A microtome's specimen cylinder, 29.93 mm across, sticks out through an upright slot in the front plate, 34 × 93 mm with round ends, and moves 29.5 mm up and down from the slot's middle. Behind the slot lies a slideway that shavings and frost must not reach at any point of the stroke, so this part rides on the carriage's flat face, 7 mm behind the plate, where there are M3 threads 32 mm above and below the cylinder's axis. With the axis at mid-stroke, the base's top is 92 mm below it and has a through opening, 9 mm from front to back and 56 mm wide, under the part, the case's roof is 108.5 mm above, and a fixed column begins 27 mm to the left; 400 are needed a year, for use at −35 °C.

The slot has to stay shut while the cylinder travels, and a flat plate that moves with the cylinder covers it without any folding or rolling part. Half the slot is 46.5 mm and half the stroke 29.5 mm, so a plate that reached 76 mm each way from the axis would just meet the slot's end at either end of the stroke, with no overlap. This one reaches 78 mm each way, 156 mm in all, and overlaps the slot's ends by 2 mm.

The plate alone does not shut the slot: the front face of a 1 mm sheet would stand 6 mm behind the front plate, and shavings and moist air would pass round its edges to the slideway. So it needs a frame of soft felt to slide on, 5 mm wide and 5 mm thick, and the front plate's designer is asked to have this glued round the slot on the back of that plate. The cover is 2.5 mm thick, which leaves 4.5 mm for the felt and presses it by 0.5 mm, so that small errors in the gap don't open it. At either end of the stroke 3 mm of the frame's width lies bare, and the cover's front edges are chamfered by 0.5 mm to glide back over it. Its screws travel out to 61.5 mm from the slot's middle, past the slot's end at 46.5 mm, and raised heads would tear the felt there. So it is held by countersunk M3 screws, whose 1.7 mm heads sink just below its face in countersinks 6.8 mm across.

It stops 1 mm under the roof at the top and dips 15.5 mm into the base's opening at the bottom. Moist air can still come up through that opening, so some frost behind the slot is not ruled out. The 44 mm width overlaps the slot by 5 mm on each side and clears the column by 5 mm.

It is laser cut from 2.5 mm stainless sheet, which does not rust in the frost, and is then chamfered and countersunk. The countersunk screws fix its place, and the 30.5 mm hole leaves about 0.3 mm round the cylinder, which allows for the holes' tolerance.

The part in CadQuery (millimetres):

```python
"""Slot cover, drawn lying flat: x runs up the slot, z back toward the carriage, and the origin is on the cylinder's axis, in the front face."""

import cadquery as cq

BOTH = (-1, 1)
SHUTTER_Z = 32

result = (
    cq.Workplane("XY")
    .box(156, 44, 2.5, centered=(True, True, False))
    .edges("|Z")
    .fillet(4)
    .faces("<Z").edges().chamfer(0.5)  # glides back over the felt round the slot
    .cut(cq.Workplane("XY").circle(30.5 / 2).extrude(2.5))
    .faces("<Z").workplane().pushPoints([(s * SHUTTER_Z, 0) for s in BOTH]).cskHole(3.4, 6.8, 90)  # no head may touch the felt
)
```
